This is the tread of a small load roller under a driverless pallet truck, bonded to a steel hub 65 mm across and 70 mm long that turns between two plates 74 mm apart. It bears 4.3 kN, rolling at up to 4 km/h or parked for hours, on dry concrete with joints and sills. The pallet's deck can come down to 90 mm above the floor right over the roller, whose carrier can also lift it by 4.8 mm as it rocks. The truck has four, so 1,200 are needed a year.

Height settles the diameter: 90 less 4.8 mm leaves 85.2 mm, so I make the roller 85 mm across, which gives a tread 10 mm thick. It covers the hub's full 70 mm to spread the load, and keeps 2 mm from the plate on each side.

For the material I want something stiff enough to stand under a parked load, yet soft enough to pass a joint without chipping. Ordinary soft rubber would sink too far and roll hard. I choose polyurethane of 92 Shore A, which I estimate presses in by about 0.6 mm; a loaded roller still has to confirm that.

It is cast in a mould round the hub, which is blasted and primed first, and bonds to it as it cures. The 3 mm chamfers keep the edges from tearing when the truck turns on the spot.

The part in CadQuery (millimetres):

```python
"""Roller tyre."""

import cadquery as cq

ROLLER_D = 85
ROLLER_W = 70
ROLLER_CORE = 65

core = ROLLER_CORE
d = ROLLER_D
width = ROLLER_W
edge = 3

tread = (
    cq.Workplane("XY", origin=(0, 0, -width / 2))
    .circle(d / 2)
    .extrude(width)
    .edges()
    .chamfer(edge)
    .faces(">Z")
    .workplane()
    .hole(core)
)

result = tread
```
